This arm carries a window sash on its stay, outdoors. Measure from the nose pivot, and downward from the sash's face.

- Pivots at 0, 128.77 (0.17 mm toward the inner side) and 259.47 mm turn on bushes 6.35 x 2.4 mm, flanges 3.9 mm down. Above, each has a washer and rivet head, together 8 x 1.3 mm.
- Shut, links lie 7.6 mm down (6.2 mm near the nose, 4.5 mm from 121 to 190 and 252 to 329 mm); rivet heads at 42 and 60 mm, 6.3 mm.
- ST4.8 screws, heads 9.5 x 3.7 mm, go up into the sash, with 3 mm of adjustment lengthwise.
- Beyond the nose, a collar slides on, with a slot 15.4 mm wide that lies 1.2 to 4.5 mm down. A pocket 9 to 17.8 mm out, and 0 to 4.8 mm down, has a cam on its outer side, at 50 degrees, loaded with 670 N.

The last pivot carries 300 N. Quantity: 200,000 a year.

Rivet heads can't stand against the sash, so the arm lies on the sash and dips 1.4 mm at each pivot. That leaves the heads 0.1 mm below the sash's face. It is 2.5 mm stainless 304, 15 mm wide to suit the collar, blanked and then formed and pierced in one tool, so the pivot spacing holds.

The tip stays at the sunken level and reaches 17 mm past the nose pivot. Its outer side is cut at 50 degrees to lie flat on the cam, and its corners are rounded.

Screw holes of 5.8 mm sit at 34.5, 79, 245 and 339 mm, all where the links below lie deepest; the screw heads clear them by 1.4 mm, and the nearest rivet head by 0.1 mm. A 9 mm slot at 18 mm gives 4.2 mm of adjustment. The middle pivot hole keeps its 0.17 mm offset, so the arm fits one way only.

The part in FreeCAD (millimetres):

```python
"""Sash arm. Along x from the nose pivot; +y is the outer side.
z = 0 is the underside of the sunken seats, 3.9 mm below the sash's face, and +z points to the sash."""

from math import asin, cos, degrees, radians, sin, sqrt, tan

import FreeCAD as App
import Part
from FreeCAD import Vector

FOOT_AT = 25
STRUT_KNEE, STRUT_TOP = 253.5, 52  # foot to brace pivot, and on to the sash arm
BRACE, BRACE_CROSS = 251.5, 122  # slider pivot to strut, and to cross link
SHORT_LINK, CROSS_LINK, SLIDER_PITCH = 42, 53.2, 18
SHUT_OFFSET = 1.5  # the shut sash arm lies flush with the track's outer edge, so no link folds to dead centre and the tip is led in along the cam
CROSS_OFFSET = -0.17  # off the centre line of the sash arm, which fits one way only; the redundant cross link then runs true within 0.05
STACK, ARM_W, ARM_T, GAP = 17, 15, 2.5, 0.6
END_R, CORNER_R = 8.5, 1.5
LOW = 6.9  # undersides of the three layers
MID = LOW + ARM_T + GAP
TOP = MID + ARM_T + GAP
SEAT_DEPTH, SEAT_HALF, SEAT_ANGLE = STACK - TOP - ARM_T, 5.2, 35
BEND_R = ARM_T
SASH_TAIL, SASH_HOLES, SASH_HOLE_D = 348, (34.5, 79, 245, 339), 5.8
SASH_SLOT_AT, SASH_SLOT_L = 18, 9
TIP, TIP_R, TIP_ANGLE = 17, 2.5, 50
BUSH_HOLE = 6.4


def strut_pivots(angle):
    """The strut's foot, knee and head, and the brace's pivot on the slider."""
    foot, way = Vector(0, FOOT_AT, 0), Vector(sin(radians(angle)), cos(radians(angle)), 0)
    knee = foot + way * STRUT_KNEE
    return foot, knee, knee + way * STRUT_TOP, Vector(0, knee.y + sqrt(BRACE**2 - knee.x**2), 0)


SHUT = degrees(asin(SHUT_OFFSET / (STRUT_KNEE + STRUT_TOP)))
*_, head_shut, pin_shut = strut_pivots(SHUT)
FOLDED = SLIDER_PITCH + sqrt(SHORT_LINK**2 - SHUT_OFFSET**2)  # from the brace's slider pivot to the nose pivot
NOSE_SHUT = pin_shut.y + FOLDED
SASH_STRUT, SASH_CROSS = NOSE_SHUT - head_shut.y, FOLDED + BRACE_CROSS - CROSS_LINK


def prism(curves):
    """Closed outline in the XY plane, extruded STACK both ways."""
    face = Part.Face(Part.Wire([curve.toShape() for curve in curves]))
    return face.translated(Vector(0, 0, -STACK)).extrude(Vector(0, 0, 2 * STACK))


def pin(diameter, x, y=0):
    return Part.makeCylinder(diameter / 2, 2 * STACK, Vector(x, y, -STACK))


def stepped(levels):
    """Side view of stepped strip; levels: (x, z of the underside) at the middle of each bend."""
    points = [Vector(x, 0, z + ARM_T / 2) for x, z in levels]
    radius = BEND_R + ARM_T / 2
    under, over = [], []  # start, middle and end of each bend on the two faces of the strip
    for before, bend, after in zip(points, points[1:], points[2:]):
        way_in, way_out = (bend - before).normalize(), (after - bend).normalize()
        half_turn = way_in.getAngle(way_out) / 2
        reach = radius * tan(half_turn)
        start, end = bend - way_in * reach, bend + way_out * reach
        middle = bend + (way_out - way_in).normalize() * (radius / cos(half_turn) - radius)
        up_in = Vector(-way_in.z, 0, way_in.x) * (ARM_T / 2)
        up_out = Vector(-way_out.z, 0, way_out.x) * (ARM_T / 2)
        up_middle = (up_in + up_out).normalize() * (ARM_T / 2)
        under.append((start - up_in, middle - up_middle, end - up_out))
        over.append((start + up_in, middle + up_middle, end + up_out))

    (first_x, first_z), (last_x, last_z) = levels[0], levels[-1]
    first, last = Vector(first_x, 0, first_z), Vector(last_x, 0, last_z)
    up = Vector(0, 0, ARM_T)
    side, at = [], first
    for start, middle, end in under:
        side += [Part.LineSegment(at, start), Part.Arc(start, middle, end)]
        at = end
    side += [Part.LineSegment(at, last), Part.LineSegment(last, last + up)]
    at = last + up
    for start, middle, end in reversed(over):
        side += [Part.LineSegment(at, end), Part.Arc(end, middle, start)]
        at = start
    side += [Part.LineSegment(at, first + up), Part.LineSegment(first + up, first)]
    return Part.Face(Part.Wire([curve.toShape() for curve in side]))


def sash_arm_form():
    """The sash arm's pressed shape before its outline: a sunken seat at each pivot keeps the rivets off the sash."""
    out = SEAT_HALF + SEAT_DEPTH / tan(radians(SEAT_ANGLE))
    seat = [(-out, SEAT_DEPTH), (-SEAT_HALF, 0), (SEAT_HALF, 0), (out, SEAT_DEPTH)]
    seats = [(at + x, z) for at in (0, SASH_CROSS, SASH_STRUT) for x, z in seat]
    side = stepped([(-3 * TIP, 0), *seats[2:], (SASH_TAIL + 2 * TIP, SEAT_DEPTH)])
    return side.translated(Vector(0, -2 * ARM_W, 0)).extrude(Vector(0, 4 * ARM_W, 0))


def sash_arm_outline():
    """The tip is straight on the frame side and slanted on the outer side."""
    point = -TIP + TIP_R - TIP_R / tan(radians(TIP_ANGLE / 2))
    shoulder = point + ARM_W / tan(radians(TIP_ANGLE))
    corner = SASH_TAIL - END_R + sqrt(END_R**2 - (ARM_W / 2) ** 2)
    a, b = Vector(point, -ARM_W / 2, 0), Vector(corner, -ARM_W / 2, 0)
    c, d = Vector(corner, ARM_W / 2, 0), Vector(shoulder, ARM_W / 2, 0)
    outline = prism([
        Part.LineSegment(a, b),
        Part.Arc(b, Vector(SASH_TAIL, 0, 0), c),
        Part.LineSegment(c, d),
        Part.LineSegment(d, a),
    ])
    tip = [e for e in outline.Edges if e.BoundBox.ZLength > STACK and e.BoundBox.XMax < 0]
    outline = outline.makeFillet(TIP_R, tip)
    tail = [e for e in outline.Edges if e.BoundBox.ZLength > STACK and e.BoundBox.XMin > 0]
    return outline.makeFillet(CORNER_R, tail)


def slot(x, length, width):
    """Slot along x, centred on x; length is over the round ends."""
    r, half = width / 2, (length - width) / 2
    a, b = Vector(x - half, -r, 0), Vector(x + half, -r, 0)
    c, d = Vector(x + half, r, 0), Vector(x - half, r, 0)
    return prism([
        Part.LineSegment(a, b),
        Part.Arc(b, Vector(x + length / 2, 0, 0), c),
        Part.LineSegment(c, d),
        Part.Arc(d, Vector(x - length / 2, 0, 0), a),
    ])


form, outline = sash_arm_form(), sash_arm_outline()
bush_holes = [pin(BUSH_HOLE, x, y) for x, y in [(0, 0), (SASH_CROSS, CROSS_OFFSET), (SASH_STRUT, 0)]]
sash_holes = [pin(SASH_HOLE_D, x) for x in SASH_HOLES]
sash_slot = slot(SASH_SLOT_AT, SASH_SLOT_L, SASH_HOLE_D)

result = form.common(outline).cut([*bush_holes, *sash_holes, sash_slot]).removeSplitter()
Part.show(result)
```
